- Brake of a wind-up toy's spring motor. A star wheel knocks it from side to side, and its inertia holds the speed down.
- It rocks on a fixed 1.5 mm spindle, between two stops 7.65 mm apart.
- Star: six points, 9.0 mm across the rounded tips and 5.7 at the roots, on a parallel axis 7 mm below. It is 3.5 mm wide and starts 1.2 mm from the first stop.
- Drive: up to 1.4 N mm at the star. It should turn at no more than about 600 rpm, which is 60 knocks to each side a second.
- Swing: about 6° each way, 13° at most.
- Room: over the star's width, and apart from the star itself, the nearest pieces are 7.9 mm from the spindle's axis. Beyond that width, gears come within 4.4 mm of it.
- Oiled once, never serviced.
- Volume: 20,000 yearly.

The brake works by inertia, so the pallet should be heavy and fill its room. Zinc is dense, and die casting gives horns, weight and hubs in one shot.

Two horns reach down on either side of the star, and each tooth pushes them in turn. Above them is a rounded weight, 13.8 mm wide. Its farthest point is 7.1 mm from the spindle, which leaves 0.8 mm to the neighbours at any angle.

The body is 2.5 mm thick, in the middle of the 3.5 mm star. With 0.5 mm to spare on each side, it stays on the teeth in spite of its end play. Thickness is also the way to tune the pace: thicker is slower. The speed still has to be tested.

Slim hubs, 3.1 mm across, run to both sides, 7.35 mm over their ends. They leave 0.3 mm of end play and keep the pallet from tilting. The bore is 1.6 mm at its narrowest and widens toward both ends, so that the core pins draw out.

The part in build123d (millimetres):

```python
"""Pallet. It rocks loose on its spindle; its hubs keep it in the middle of the star.

The spindle's axis is z, and the star's axis lies at y = -7. z = 0 is the body's face toward the first stop, 1.7 mm from it.
STAR_FROM, STAR_TO and PALLET_FROM count from a plane 7.5 mm from the first stop, on the pallet's side.
"""

from math import radians, tan
from build123d import *

TIN = 0.25
MOULD_DRAFT = 0.6
PLATE_GAP = 15
END_PLAY = 0.15
SHAFT_SHOULDER, LEAD_IN = PLATE_GAP / 2 - END_PLAY, 0.3
WHEEL_HUB_D = 3.14
STAR_W = 3.5
STAR_FROM = -6.3
ESCAPE_PINION_W = 2.8
PALLET_T = 2.5  # its inertia should hold the star to about 600 rpm when fully wound; to be tested
PALLET_FROM, STAR_TO = STAR_FROM + (STAR_W - PALLET_T) / 2, STAR_FROM + STAR_W + ESCAPE_PINION_W
PALLET_HALF = [(0, -1.8), (3, -2.5, 0.6), (2.65, -4.35, 0.3), (5.8, -3.8, 0.6), (6.9, -1, 2), (6.9, 6.9, 6.5), (0, 6.9)]
SPINDLE_D = 1.5
RUN = 0.1


def outline(plane, corners):
    """A sketch of a polygon whose corners are (x, y) or (x, y, radius)."""
    with BuildSketch(plane) as sketch:
        Polygon(*[c[:2] for c in corners], align=None)
        for x, y, r in (c for c in corners if len(c) == 3):
            fillet(sketch.vertices().sort_by_distance((x, y, 0))[0], r)
    return sketch.sketch


def both_sides(half):
    """The corners of one half, followed by their mirror images across the y axis."""
    return half + [(-c[0], *c[1:]) for c in reversed(half) if c[0]]


def flat(plane, corners, t=TIN):
    extrude(outline(plane, corners), t, dir=plane.z_dir)


def drafted(d, start, end):
    """The half section of a moulded hub that is d across at its root."""
    return [(0, start), (d / 2, start), (d / 2 - abs(end - start) * tan(radians(MOULD_DRAFT)), end), (0, end)]


def running_bore(start, end):
    """The half section of a moulded bore for a spindle: narrowest at z = 0, with a lead-in at its upper end."""
    r, slope = (SPINDLE_D + RUN) / 2, tan(radians(MOULD_DRAFT))
    mouth = r + slope * end
    return outline(Plane.XZ, [(0, start), (r - slope * start, start), (r, 0), (mouth, end - LEAD_IN / 2), (mouth + LEAD_IN / 2, end), (0, end)])


start, end = -SHAFT_SHOULDER - PALLET_FROM, STAR_TO - PALLET_FROM
with BuildPart() as part:
    flat(Plane.XY, both_sides(PALLET_HALF), PALLET_T)
    for root, tip in ((0, start), (PALLET_T, end)):
        revolve(outline(Plane.XZ, drafted(WHEEL_HUB_D, root, tip)), Axis.Z)
    revolve(running_bore(start, end), Axis.Z, mode=Mode.SUBTRACT)

result = part.part
```
